This is the underside of a 0.65 kg toy truck, 60,000 a year. From the ground under the middle axle (x left, y rear, z up, mm): the frame above meets it at z 20 over x ±32, y −46 to 86, and its feet at z 16.4 out to y −82. Behind y 86 the shell's tail is open below and at the back, over x ±36.4 up to z 26.4. Shared with the frame: 3 mm axles at y 48, z 20 and y 0, z 21.5; 2 mm gear pins at y 60 left, 36 right; motors 20.1×15.1×25 at y 72 left, 24 right, faces at x ±17. A caster's 2 mm pin at y −70 brings 4 N. A 14.4×52 cell and its mated plugs, 6.6×4.2×21, load from below through a door with 7 mm hooks at x ±16, M2 screw at y −10.6. A 28 mm speaker is at y 48, an 8.6×4.4 slide switch at x 21, y 13. 2.2 mm screws from below clamp it to the frame at z 30.2, at x ±25.5, y −8 and 80, and at −6, −9, where 75 N pulls.

So many seats in one piece, at 60,000 a year, point to an ABS moulding. It is a tub with 1.6 mm walls, its underside at z 8.2, and a hollow toe plate in front.

Upright walls end at z 20 with half bores, so motors, gears and axles are laid in from above. The middle axles lie 1.5 mm higher, so the floor rises there in tongues to reach them.

The caster's pin turns in a guide 7.7 mm long, which keeps it upright under a wheel that trails. A cup above it leaves room for a cap.

The cell's bay is a box open below. The door screw gets a brass insert, because it is undone for every charge. Each base screw runs up a well to z 30.2. A rib ties the well that takes 75 N to the wall of the bay. The speaker sits in a rim over 19 holes of 2.6 mm.

The model, in FreeCAD:

```python
"""Floor."""

import math
import FreeCAD as App
import Part
from FreeCAD import Vector

WALL = 1.6
DRAFT = 0.7
LEAD_IN = 0.3
COVE, ROOT = WALL / 2, 0.6  # inside radii: between walls, and at thin walls and the roots of ribs
RUN = 0.2
SNUG = 0.12  # play of the caster's pin in its guide
SEAT = 0.99  # the bore for the door screw's brass insert, as a share of the insert's diameter
CLEAR = 2.4
BOSS = 4.4
WELL = 4.8
WHEEL_R = 20
MIDDLE_Y = 0
REAR_Y = 48
MIDDLE_Z = WHEEL_R + 1.5
AXLE = 3
CASTER_Y = -70
CUP_D = 8.6
CUP_Z = (17.2, 21.4)
STEM_GUIDE = (11.7, 19.4)
FLOOR_Z = 8.2
FRAME_Z = 30.2
TOE_Z = 16.4
TUB_X, TUB_FRONT, TUB_REAR, TUB_BEVEL = 32, -46, 86, 6
IDLER_SCREW = (-6, -9)  # the idler, a gear above the frame, pulls up on this screw with 75 N
BASE_SCREWS = [*((s * 25.5, y) for s in (1, -1) for y in (-8, 80)), IDLER_SCREW]
BASE_CLEAR = 2.7  # the base screws stand far apart, so their holes are wider
BAY_X, BAY_Y, BAY_TOP, HOOK_X, HOOK_W = 27.5, (-38, -15), 25, 16, 7
DOOR_SCREW_Y = -10.6
INSERT = (3, 3)
INSERT_Z = 10.8
SOCKET_AT, SOCKET_SIZE, MATED = (11, -18.9), (6.6, 4.2, 15), 21  # JST RCY pair on the battery lead
SWITCH_AT, SPEAKER_D = (21, 13), 28
FINE = 0.5
PINION = 10
WHEEL = 38
STAGE = FINE * (PINION + WHEEL) / 2
GEAR_L = 9.1
GEAR_PIN = (2, 12)
DRIVE_MOTOR_X = 17
DRIVE_GEAR_X = 19.6
MOTOR_FLATS = 15.1
MOTOR_L = 25
MOTOR_BOSS = 6.1
LINK_PIN = (2, 12)


def spot(axis, level, u, v):
    """The point (u, v) of a sketch that lies across an axis: (y, z) across x, (x, z) across y, (x, y) across z."""
    return Vector(*{"x": (level, u, v), "y": (u, level, v), "z": (u, v, level)}[axis])


def inset(points, by):
    """The outline moved inward: by one distance, or by one for each side. A point is (u, v) or (u, v, corner radius)."""
    corners = [complex(*p[:2]) for p in points]
    sides = list(zip(corners, corners[1:] + corners[:1]))
    hand = math.copysign(1, sum((a.conjugate() * b).imag for a, b in sides))
    ways = [(b - a) / abs(b - a) for a, b in sides]
    by = by if isinstance(by, list) else [by] * len(points)
    moved = []
    for k, point in enumerate(points):
        before, after = ways[k - 1], ways[k]
        a, b = corners[k] + 1j * hand * before * by[k - 1], corners[k] + 1j * hand * after * by[k]
        bend = (before.conjugate() * after).imag
        meet = a + before * ((b - a).conjugate() * after).imag / bend if abs(bend) > 1e-9 else b
        radius = [max(r - math.copysign(1, bend * hand) * min(by[k - 1], by[k], key=abs), 0.15) for r in point[2:] if r]
        moved.append((meet.real, meet.imag, *radius))
    return moved


def outline(axis, level, points):
    """A closed wire of lines and corner arcs."""
    corners, edges, ends = [spot(axis, level, *p[:2]) for p in points], [], []
    for k, point in enumerate(points):
        corner, radius = corners[k], point[2] if len(point) > 2 else 0
        back, on = (corners[k - 1] - corner).normalize(), (corners[(k + 1) % len(points)] - corner).normalize()
        half = back.getAngle(on) / 2
        reach = radius / math.tan(half)
        crown = corner + (back + on).normalize() * (radius / math.sin(half) - radius) if radius else None
        ends.append((corner + back * reach, crown, corner + on * reach))
    for (start, crown, end), following in zip(ends, ends[1:] + ends[:1]):
        if crown is not None:
            edges.append(Part.Arc(start, crown, end).toShape())
        if (following[0] - end).Length > 1e-6:
            edges.append(Part.LineSegment(end, following[0]).toShape())
    return Part.Wire(edges)


def stack(axis, *sections):
    """A loft through sections (level, outline)."""
    return Part.makeLoft([outline(axis, level, points) for level, points in sections], True, True)


def pad(axis, root, tip, points, draft=DRAFT):
    """An outline drawn at the level root and extruded to the level tip, with draft."""
    if not draft:
        return Part.Face(outline(axis, root, points)).extrude(spot(axis, tip - root, 0, 0))
    return stack(axis, (root, points), (tip, inset(points, abs(tip - root) * math.tan(math.radians(draft)))))


def rect(u0, u1, v0, v1, radius=0):
    return [(u0, v0, radius), (u1, v0, radius), (u1, v1, radius), (u0, v1, radius)]


def both(half):
    """An outline from its half at u > 0."""
    return half + [(-p[0], *p[1:]) for p in reversed(half) if p[0]]


def brick(x0, x1, y0, y1, z0, z1):
    return Part.makeBox(abs(x1 - x0), abs(y1 - y0), abs(z1 - z0), Vector(min(x0, x1), min(y0, y1), min(z0, z1)))


def peg(axis, root, tip, u, v, d, draft=0.0, end=None):
    """A round boss or hole, d across at the level root; it narrows by its draft, or to the diameter end."""
    base, way, length = spot(axis, root, u, v), spot(axis, tip - root, 0, 0), abs(tip - root)
    end = end or d - 2 * length * math.tan(math.radians(draft))
    return Part.makeCone(d / 2, end / 2, length, base, way) if end != d else Part.makeCylinder(d / 2, length, base, way)


def polar(radius, angle, centre=(0, 0)):
    return centre[0] + radius * math.cos(math.radians(angle)), centre[1] + radius * math.sin(math.radians(angle))


def pair(*shapes):
    """Features of the left side, and their mirror images on the right."""
    return [*shapes, *(shape.mirror(Vector(0, 0, 0), Vector(1, 0, 0)) for shape in shapes)]


def join(part, *shapes):
    return part.fuse(list(shapes)).removeSplitter()


def cut(part, *shapes):
    return part.cut(list(shapes)).removeSplitter()


def stand(axis, root, tip, points, draft=DRAFT):
    """A rib or pocket whose outline is given at its tip, and which widens toward its root."""
    return pad(axis, tip, root, points, -draft)


def across(profile, x0=-60, x1=60):
    """A side profile (y, z), straight through from x0 to x1."""
    return pad("x", x0, x1, profile, 0)


def band(path, width):
    """The outline of a strip along a path of (u, v)."""
    return [p[:2] for side in (path, path[::-1]) for p in inset_open(side, width / 2)]


def inset_open(path, by):
    spots = [complex(*p) for p in path]
    ways = [(b - a) / abs(b - a) for a, b in zip(spots, spots[1:])]
    moved = [p + 1j * by * (a + b) / (1 + (a.conjugate() * b).real) for p, a, b in zip(spots, ways[:1] + ways, ways + ways[-1:])]
    return [(p.real, p.imag) for p in moved]


def post(axis, root, tip, u, v, d=BOSS):
    """A screw boss, d across at its tip."""
    return peg(axis, tip, root, u, v, d, -0.5 if abs(tip - root) > 11 else -1)


def well(axis, mouth, seat, u, v, clear=CLEAR):
    """A sunk screw seat, which ends at the level seat: its wall, and the room for screw and driver."""
    head = seat - math.copysign(WALL, seat - mouth)
    return peg(axis, seat, mouth, u, v, WELL + 2.4, -DRAFT), [peg(axis, head, mouth, u, v, WELL, -DRAFT),
                                                              peg(axis, head, seat, u, v, clear)]


def lead_in(axis, mouth, way, u, v, d):
    """The chamfer of a bore that runs on from the level mouth, the given way."""
    return peg(axis, mouth, mouth + way * LEAD_IN, u, v, d + 2 * LEAD_IN, end=d)


def rounded(pocket, mouth, radius=COVE):
    """A pocket with all its corners rounded but those of its mouth, which looks the given way."""
    pocket = pocket.Solids[0]
    rim = max(pocket.Faces, key=lambda face: face.CenterOfMass.dot(Vector(*mouth)))
    edges = []
    for edge in pocket.Edges:
        if any(edge.isSame(other) for other in rim.Edges):
            continue
        middle = edge.valueAt(sum(edge.ParameterRange) / 2)
        faces = [face for face in pocket.Faces if any(edge.isSame(other) for other in face.Edges)]
        normals = [face.normalAt(*face.Surface.parameter(middle)) for face in faces]
        # Where a side runs smoothly into a corner radius, the normals are parallel
        if len(normals) == 2 and normals[0].cross(normals[1]).Length > 0.5:
            edges.append(edge)
    return pocket.makeFillet(radius, edges)


def cove_outline(corner, toward, radius=COVE):
    """The radius in an inside corner (u, v), which opens toward the signs (u, v)."""
    (u, v), (du, dv), reach = corner, toward, radius + 0.02
    steps = [(-0.3, -0.3), (reach, -0.3), (reach, -0.02), (-0.02, -0.02, radius), (-0.02, reach), (-0.3, reach)]
    return [(u + du * a, v + dv * b, *r) for a, b, *r in steps]


def cove(axis, start, end, *corner):
    return pad(axis, start, end, cove_outline(*corner), 0)


def rooted(rib, level, radius=ROOT):
    """An upright rib or post, with a radius all round where it leaves its wall at z = level."""
    box, brim = rib.BoundBox, radius + 0.05
    way = math.copysign(1, box.Center.z - level)
    whole = rib.fuse(brick(box.XMin - brim, box.XMax + brim, box.YMin - brim, box.YMax + brim, level, level - way / 5)).Solids[0]
    wall = [f for f in whole.Faces if abs(f.BoundBox.ZMin - level) < 0.01 and abs(f.BoundBox.ZMax - level) < 0.01][0]
    return whole.makeFillet(radius, min(wall.Wires, key=lambda wire: wire.Length).Edges)


def both_drives(*shapes):
    """Features of the left wheel drive, and the same turned about the middle of the rear axle for the right one."""
    return [*shapes, *(shape.rotated(Vector(0, REAR_Y, 0), Vector(0, 0, 1), 180) for shape in shapes)]


def drive_walls(root):
    """The walls that carry motors, gear pins and axles; floor and frame each have half, and meet at axle height."""
    motor_y, back = REAR_Y + 2 * STAGE, DRIVE_MOTOR_X - MOTOR_L
    flat = WHEEL_R + math.copysign(MOTOR_FLATS / 2 + 0.03, root - WHEEL_R)
    wall = lambda *plan: rooted(stand("z", root, WHEEL_R, rect(*plan)), root)
    return [
        # The step gear's hub bears on a land, so that its web runs clear of the wall
        *both_drives(wall(DRIVE_MOTOR_X + 0.15, DRIVE_GEAR_X - 0.7, REAR_Y - 4, motor_y + 5.5),
                     stand("z", root, WHEEL_R, rect(DRIVE_GEAR_X - 1.5, DRIVE_GEAR_X - 0.3, REAR_Y + STAGE - 2.2, REAR_Y + STAGE + 2.2)),
                     stand("z", root, WHEEL_R, rect(DRIVE_GEAR_X + GEAR_L + 0.3, TUB_X - 1, REAR_Y + STAGE - 2, REAR_Y + STAGE + 3)),
                     wall(back - 1.6, back - 0.15, motor_y - 5, motor_y + 5),
                     *(stand("z", root, flat, rect(x, x + 1.4, motor_y - 6, motor_y + 6)) for x in (0, 11))),
        *pair(wall(DRIVE_MOTOR_X + 0.15, DRIVE_GEAR_X - 0.3, MIDDLE_Y - 4.8, MIDDLE_Y + 4.8)),
    ]


def axle_tongue(x0, x1):
    """The floor rises into the frame to carry a middle axle."""
    return across(both([(MIDDLE_Y + 3.1, WHEEL_R), (MIDDLE_Y + 2.8, MIDDLE_Z)]), x0, x1)


def drive_seats():
    middle = DRIVE_GEAR_X + GEAR_L / 2
    return [
        *pair(*(peg("x", DRIVE_MOTOR_X - 1, TUB_X + 1, *at, AXLE + RUN) for at in ((REAR_Y, WHEEL_R), (MIDDLE_Y, MIDDLE_Z)))),
        *both_drives(peg("x", middle - GEAR_PIN[1] / 2 - 0.1, middle + GEAR_PIN[1] / 2 + 0.1, REAR_Y + STAGE, WHEEL_R, GEAR_PIN[0] + 0.02),
                     peg("x", DRIVE_MOTOR_X - MOTOR_L - 3, DRIVE_GEAR_X, REAR_Y + 2 * STAGE, WHEEL_R, MOTOR_BOSS + 0.06)),
    ]


def door_outline(gap):
    return inset(both([(BAY_X + 1.2, BAY_Y[0] - 1.4, 1.5), (BAY_X + 1.2, BAY_Y[1] + 1.4, 1.5), (3.6, BAY_Y[1] + 1.4),
                       (3.6, DOOR_SCREW_Y + 3, 2.5)]), gap)


top, plan = FLOOR_Z + WALL, rect(-TUB_X, TUB_X, TUB_FRONT, TUB_REAR, 3)
toes = both([(0, -75.5), (8, -75.5), (10.1, -78), (10.1, -82), (24.7, -82), (27.6, -79), (27.8, TUB_FRONT + 1)])[1:]
bay, wells = rect(-BAY_X, BAY_X, *BAY_Y, 2), [well("z", FLOOR_Z, FRAME_Z, *at, BASE_CLEAR) for at in BASE_SCREWS]
(x, y), (well_x, well_y) = SWITCH_AT, IDLER_SCREW
bevel = [(TUB_REAR - TUB_BEVEL - 1, FLOOR_Z - 1), (TUB_REAR + 0.4, FLOOR_Z - 1), (TUB_REAR + 0.4, FLOOR_Z + TUB_BEVEL + 0.4)]
plugs = inset(rect(SOCKET_AT[0] - MATED, SOCKET_AT[0], SOCKET_AT[1] - SOCKET_SIZE[0] / 2, SOCKET_AT[1] + SOCKET_SIZE[0] / 2), -RUN)
hook = HOOK_X - HOOK_W / 2 - RUN, HOOK_X + HOOK_W / 2 + RUN

# Tub and toe plate
floor = join(pad("z", WHEEL_R, FLOOR_Z, plan), pad("z", 10.3, TOE_Z, toes))
floor = cut(floor, rounded(pad("z", WHEEL_R, top, inset(plan, WALL)).cut(across(inset(bevel, -WALL))), (0, 0, 1)),
            rounded(pad("z", 10.3, TOE_Z - WALL, inset(toes, [WALL] * 5 + [1.1] + [WALL] * 6)), (0, 0, -1)))
# Apron under the tail
floor = join(floor, across([(TUB_REAR - 1, 15), (92.5, 15), (97.2, 26), (95.5, 26), (91.4, 16.6, COVE), (TUB_REAR - 1, 16.6)], -36, 36),
             cove("x", 3 - TUB_X, TUB_X - 3, (TUB_REAR - 0.04, 16.6), (1, 1)))
floor = cut(floor, peg("z", 9, 13.3, 0, CASTER_Y, 30))  # the caster's swing
# The caster's cup, and the guide of its stem
floor = join(floor, peg("z", TOE_Z - 0.1, CUP_Z[1], 0, CASTER_Y, 11, DRAFT), peg("z", TOE_Z - 1, 13.3, 0, CASTER_Y, 6.4))
floor = cut(floor, peg("z", CUP_Z[1], CUP_Z[0], 0, CASTER_Y, CUP_D, DRAFT))
floor = join(floor, *(post("z", TOE_Z - 1, end, 0, CASTER_Y) for end in STEM_GUIDE))
floor = cut(floor, peg("z", *STEM_GUIDE, 0, CASTER_Y, LINK_PIN[0] + SNUG),
            lead_in("z", STEM_GUIDE[1], -1, 0, CASTER_Y, LINK_PIN[0] + SNUG))
# Gear walls, axle tongues and screw wells
floor = join(floor, *drive_walls(top), *(wall for wall, _ in wells),
             *pair(axle_tongue(DRIVE_MOTOR_X + 0.15, DRIVE_GEAR_X - 0.3), axle_tongue(TUB_X - WALL, TUB_X)))
# Battery bay
floor = join(floor, pad("z", top, BAY_TOP + WALL, inset(bay, -WALL)), pad("z", top, top + 1.3, door_outline(-1.8), 0),
             post("z", top, 15.4, 0, DOOR_SCREW_Y, 2 * INSERT[0] + 0.6))
# A rib ties the well of the idler's screw to the bay, and its mouth opens into the door's recess
floor = join(floor, stand("z", top, BAY_TOP, rect(well_x - WALL, well_x + WALL, BAY_Y[1] + 1, well_y)))
floor = cut(floor, pad("z", FLOOR_Z, top - 0.2, band([IDLER_SCREW, (0, DOOR_SCREW_Y)], 3.6), 0))
# Rims for speaker and switch
floor = join(floor, peg("z", top, top + 1.8, 0, REAR_Y, SPEAKER_D + 2.4),
             pad("z", top, top + 3, rect(x - 5.6, x + 5.6, y - 3.5, y + 3.5)))
floor = cut(floor, rounded(pad("z", FLOOR_Z, BAY_TOP, bay), (0, 0, -1)), pad("z", FLOOR_Z, top - 0.2, door_outline(0), 0))
# Slots for the door's hooks; room for its screw's retainer, and the seat of the insert
floor = cut(floor, *pair(brick(*hook, BAY_Y[0] - 2.8, BAY_Y[0] + 0.2, FLOOR_Z, top + 2.6),
                         brick(*hook, BAY_Y[0] - 5.6, BAY_Y[0], top, top + 2.6)),
            peg("z", FLOOR_Z, INSERT_Z, 0, DOOR_SCREW_Y, 4.6),
            peg("z", FLOOR_Z, INSERT_Z + INSERT[1], 0, DOOR_SCREW_Y, INSERT[0] * SEAT),
            peg("z", FLOOR_Z, 16, 0, DOOR_SCREW_Y, CLEAR))
# The plugged pair lies in a rim on the ceiling; its lead leaves by the rear wall, under the frame's closed lid
floor = join(floor, pad("z", BAY_TOP + 0.1, BAY_TOP - 1.4, inset(plugs, -1.1), 0))
floor = cut(floor, pad("z", BAY_TOP - 2, BAY_TOP, plugs, 0),
            pad("z", BAY_TOP + 3, 20, rect(-24, -15, BAY_Y[1] - 2.6, BAY_Y[1] + 2.4)))
# Speaker seat
floor = cut(floor, peg("z", top + 0.6, top + 3, 0, REAR_Y, SPEAKER_D + 0.1), peg("z", top, top + 3, 0, REAR_Y, SPEAKER_D - 4))
# Sound holes
floor = cut(floor, *(peg("z", FLOOR_Z, top, *polar(r, 360 * k / count, (0, REAR_Y)), 2.6)
                     for r, count in ((0, 1), (4.8, 6), (9.4, 12)) for k in range(count)))
# Power switch
floor = cut(floor, brick(x - 4.35, x + 4.35, y - 2.25, y + 2.25, top, top + 4),
            brick(x - 2.5, x + 2.5, y - 1.25, y + 1.25, FLOOR_Z, top))
floor = cut(floor, across(bevel), *drive_seats(), *(room for _, rooms in wells for room in rooms))

result = floor
Part.show(result)
```
